Our rangehood can be ducted from its front or its rear. Whichever round port is unused needs a removable closure, and that is your part.

The port is a 200 mm hole in the middle of a recess with a flat floor of 421 x 261 mm. The wall's outer face is 6 mm above this floor, and nothing may stand above it. A foam frame gasket, 20 mm wide and squeezed to 1.4 mm, lies between floor and closure. The floor has M3 nuts at x = 0, ±100 and ±200 with y = ±120, and at x = ±200 with y = 0, measured from the port's centre. Screw heads are 2.4 mm high.

Suction reaches 250 Pa, in damp kitchen air. Installers may swap the closure to the other side. Yearly need: 2,000.

The load is small: 250 Pa over the 380 x 220 mm inside the gasket is 21 N, and it draws the plate onto the foam, so the screws don't carry it. What matters is pressing the foam evenly. With screws 100 to 120 mm apart, flat 1 mm galvanised sheet is enough, and no folds or ribs are needed.

Gasket, sheet and heads come to 1.4 + 1 + 2.4 = 4.8 mm, so everything stays 1.2 mm below the wall's face.

The plate is 420 x 260 mm with 2 mm corners, which drops into the recess with about half a millimetre each side. Its holes are 3.8 mm for M3 screws. That 0.8 mm of clearance absorbs the errors of twelve nuts in a pressed floor. The plate is symmetrical, so it fits either way round, and it is simply cut by laser.

The model, in CadQuery:

```python
"""Blanking plate."""

import cadquery as cq

T = 1  # thickness of the sheet
CLEAR = 3.8
PLATE_W, PLATE_H, PLATE_LAP = 420, 260, 20
PLATE_HOLES = [(i * (PLATE_W - PLATE_LAP) / 4, j * (PLATE_H - PLATE_LAP) / 2) for i in range(-2, 3) for j in (-1, 0, 1) if j or abs(i) == 2]


result = (
    cq.Workplane("XY")
    .rect(PLATE_W, PLATE_H)
    .extrude(T)
    .edges("|Z")
    .fillet(2)
    .faces(">Z")
    .workplane(origin=(0, 0, T))
    .pushPoints(PLATE_HOLES)
    .hole(CLEAR)
)
```
